The back of our positioning stage is open over its drive and wiring and needs closing against dust. The stage is bolted to a flat base by this same back, so nothing may reach the mounting face.

From the centre of that face, x across and y along the travel: two recesses span x ±85, from y 60 to 105 and from -60 to -105. A channel at x ±18.5 joins them. Corners have a 5.5 mm radius. On the frame the floor is 3.5 mm deep, with M3 threads at (±79, ±70), (-52, 98) and (52, -98) for button heads 1.65 mm high. Over the platform, which moves 0.135 mm along y, the floor is 4.5 mm deep; the cover must never touch it. Four 40 mm bores at (±40, ±30.5) stay open. No load, clean-room air, 200 needed yearly.

One I-shaped plate closes both recesses and the channel between them, and leaves the four bores open. Laser cutting gives this outline without a tool. The sheet is 5052-H32, deburred and nickel plated.

The outline lies 1 mm inside the recess all round, which makes it 168 x 208 mm with a stem 35 mm wide. That play also keeps the plate's edges off the platform, which moves only 0.135 mm.

The sheet is 1.5 mm thick and rests on the frame's floor alone, so 1 mm stays free above the deeper floor of the platform. All six 3.4 mm holes are over the frame. Sheet and button heads add up to 3.15 mm, which leaves 0.35 mm to the base.

The model, in OpenSCAD:

```openscad
// Rear cover.

$fn = 96;

END_Y = 76.5;
RECESS_X = 85;
RECESS_Y = [60, 105];
STEM_X = 18.5;
COVER_T = 1.5;
COVER_PLAY = 1;
M3_CLEAR = 3.4;
COVER_SCREWS = concat(
    [for (x = [-79, 79], y = [-70, 70]) [x, y]],
    [[-52, 98], [52, -98]]
);
POCKET_R = 5.5;
COVER_POCKETS = [
    [[-RECESS_X, RECESS_X], RECESS_Y],                      // upper cover recess
    [[-RECESS_X, RECESS_X], [-RECESS_Y[1], -RECESS_Y[0]]],  // lower cover recess
    [[-STEM_X, STEM_X], [-END_Y, END_Y]]                    // cover stem recess
];

module pocket_outline(xs, ys) {
    translate([(xs[0] + xs[1]) / 2, (ys[0] + ys[1]) / 2])
        offset(r = POCKET_R)
            square([xs[1] - xs[0] - 2 * POCKET_R, ys[1] - ys[0] - 2 * POCKET_R], center = true);
}

module cover() {
    linear_extrude(height = COVER_T)
        difference() {
            offset(r = -COVER_PLAY)
                union() {
                    for (p = COVER_POCKETS)
                        pocket_outline(p[0], p[1]);
                }
            for (p = COVER_SCREWS)
                translate(p)
                    circle(d = M3_CLEAR);
        }
}

cover();
```
